Each year 240 hinges need this piece, which carries a link's fork on a lug and serves as the inner race of two sealed needle bearings for 8 mm shafts. Measured from the hinge's middle, the bearings are centred at ±12.8 mm, the fork's cheeks run from 20.5 to 30 mm on both sides, the near one is bored 5 mm and the far one 8 mm, and a set screw in each cheek holds the piece. The hinge carries 510 N while it swings through about 60°, one hinge in four has a third such bearing in the middle that carries a further 510 N at 120° to the first, and for service the piece has to come out by hand towards the far side without harming the bearings' seals.

Needles run straight on the pin, so it must be hard and round. I turn it from 100Cr6, harden it and grind it.

It is 60 mm long, flush with the fork. From the far end it is 7.99 mm in diameter as far as the near cheek's inner face. There it steps down to 4.99 mm. The shoulder stops against that cheek, so the pin always ends up in the same place. With 0.01 mm of play it pushes out by hand once the set screws are loose.

Each of the two outer bearings passes on 255 N. At the shoulder the lever to the cheek's middle is 4.75 mm, so the thin end sees about 100 MPa in bending. Between the bearings the thick part sees 63 MPa, or about 110 MPa where a third one loads its middle.

A 1 mm cone behind the shoulder opens the seal lips as the pin goes in. Both ends have small lead-ins.

The part in CadQuery (millimetres):

```python
"""Long pin."""

import cadquery as cq

LEAD = 0.3  # lead-in at the pin's ends, and the depth of its cone
PLATE_W = 40
TRUSS_W = 60
SIDE_GAP = 0.5
FORK_W = PLATE_W + 2 * SIDE_GAP
PIN_D, PIN_PLAY = 5, 0.01  # h6 in the bearings and the H7 eyes: with its set screws loose, a pin pushes out by hand
JOURNAL_D, JOURNAL_CONE = 8, 1  # behind its near eye a pin is the needles' race


def turned(*outline):
    """A solid about the z axis, from (diameter, z) pairs."""
    return (
        cq.Workplane("XZ")
        .polyline([(d / 2, z) for d, z in outline])
        .close()
        .revolve(360, (0, 0, 0), (0, 1, 0))
    )


def pin_outline(length, gap):
    """(diameter, z) from the near end to the far one. The shoulder stops on the near cheek, and the cone behind it opens the bearings' seals."""
    nose, race, end, shoulder = PIN_D - PIN_PLAY, JOURNAL_D - PIN_PLAY, length / 2, -gap / 2
    return [
        (nose - 2 * LEAD, -end),
        (nose, LEAD - end),
        (nose, shoulder),
        (race - 2 * LEAD, shoulder),
        (race, shoulder + JOURNAL_CONE),
        (race, end - LEAD),
        (race - 2 * LEAD, end),
    ]


length = TRUSS_W
gap = FORK_W

result = turned((0, -length / 2), *pin_outline(length, gap), (0, length / 2))
```
